A fitter turns this worm to wind the main spring of a tool balancer. It must then hold the spring with nobody touching it.

Datum: worm axis x, with x = 0 opposite the wheel's axis.

- Wheel: 18 teeth, module 1.5, 20°, helix 4.3° right-hand, hardened steel, 16 mm wide; centre distance 23.5 mm.
- Wheel torque up to 11 N m, always the same way, pushing the worm toward −x.
- Bores in the aluminium body: Ø8 from x −24 to −18, Ø23.5 from x 17.5 to 24. The worm goes in through the larger one.
- Thrust washer Ø8.4 × Ø16 × 1.6 mm on the body's face at x −18.
- A DIN 6799 ring, size 6, lies outside the face at x −24.
- Drive: 13 mm spanner, from the +x side.
- Greased, indoors; 20,000 a year.

The wheel pushes along the worm with 11,000 / 13.5 = 815 N, and the thread must not run back under it. A single start on a 20 mm pitch diameter has a lead angle of 4.3°, which holds at any friction above about 0.07.

I turn it from C45 and harden it, since it slides on a hardened wheel. The thread is 23 mm across and passes through the 23.5 mm bore. It is 22 mm long, against the 18 mm over which the wheel's teeth reach it, and tapers over the last 3.5 mm at each end. The 16 mm necks on both sides lie below the thread's root, so the threading tool runs out freely.

A shoulder at x −16.4 presses on the thrust washer. The ring groove leaves 0.3 mm of end play. The large journal is 23.35 mm, and the hexagon beyond it is 12.85 mm across flats and 15 mm long.

The part in CadQuery (millimetres):

```python
"""Worm. Its axis is z here: z = 0 is the brief's x = 0, and +z is its +x."""

from math import pi, radians, sqrt, tan
import cadquery as cq


def slope(angle):
    return tan(radians(angle))


END_PLAY = 0.3
BOX_W = 48
BOX_SIDE = 6.5
WORM_MODULE = 1.5
WORM_PITCH_D = 20
WORM_LEAD = pi * WORM_MODULE
WORM_BORE, WORM_TIP_BORE, WORM_PLAY, WORM_NECK_D, WORM_THREAD_L, WORM_CHAMFER = 23.5, 8, 0.15, 16, 22, 3.5
WORM_SEAT_X, WORM_HEX_X, WORM_END_X, SPANNER = -18, 26, 41, 13
WORM_HEX_AF = SPANNER - WORM_PLAY
WORM_ROOT_R = WORM_PITCH_D / 2 - 1.2 * WORM_MODULE
WORM_ROOT_W = WORM_LEAD / 2 - 2.4 * WORM_MODULE * slope(20) + 0.1
THRUST_T = 1.6
E_RING_GROOVE = 6
E_RING_SLOT = 0.75
E_RING_X = -BOX_W / 2 - END_PLAY


def worm_section():
    """The worm's blank, from its tip to its head."""
    tip_r, neck_r, outer_r = (WORM_TIP_BORE - WORM_PLAY) / 2, WORM_NECK_D / 2, WORM_PITCH_D / 2 + WORM_MODULE
    journal_r, head_r, half = (WORM_BORE - WORM_PLAY) / 2, WORM_HEX_AF / sqrt(3), WORM_THREAD_L / 2
    end, ring, shoulder, journal = E_RING_X - 3, E_RING_X - E_RING_SLOT, WORM_SEAT_X + THRUST_T, BOX_W / 2 - BOX_SIDE
    return [(0, end), (tip_r - 0.5, end), (tip_r, end + 0.5), (tip_r, ring), (E_RING_GROOVE / 2, ring), (E_RING_GROOVE / 2, E_RING_X), (tip_r, E_RING_X),
            (tip_r, shoulder), (neck_r, shoulder), (neck_r, -half), (outer_r, WORM_CHAMFER - half), (outer_r, half - WORM_CHAMFER), (neck_r, half),
            (neck_r, journal), (journal_r, journal), (journal_r, WORM_HEX_X - 0.5), (journal_r - 0.5, WORM_HEX_X), (head_r, WORM_HEX_X), (head_r, WORM_END_X - 1),
            (head_r - 1, WORM_END_X), (0, WORM_END_X)]


depth = 2.2 * WORM_MODULE + 0.3
foot, lip = WORM_ROOT_W / 2, WORM_ROOT_W / 2 + depth * slope(20)

worm = cq.Workplane("XZ").polyline(worm_section()).close().revolve(360, (0, 0), (0, 1))

turn = (
    cq.Workplane("XZ")
    .polyline([(WORM_ROOT_R, -foot), (WORM_ROOT_R + depth, -lip), (WORM_ROOT_R + depth, lip), (WORM_ROOT_R, foot)])
    .close()
    .sweep(cq.Wire.makeHelix(WORM_LEAD, WORM_LEAD, WORM_ROOT_R), isFrenet=True, transition="transformed")
    .rotate((0, 0, 0), (0, 0, 1), 90)
)
for k in range(-3, 3):
    worm = worm.cut(turn.translate((0, 0, k * WORM_LEAD)))

# Hexagon for a 13 mm spanner, ISO 272
around_hexagon = (
    cq.Workplane("XY", origin=(0, 0, WORM_HEX_X))
    .circle(WORM_BORE / 2)
    .polygon(6, 2 * WORM_HEX_AF / sqrt(3))
    .extrude(WORM_END_X - WORM_HEX_X)
)
worm = worm.cut(around_hexagon)

result = worm
```
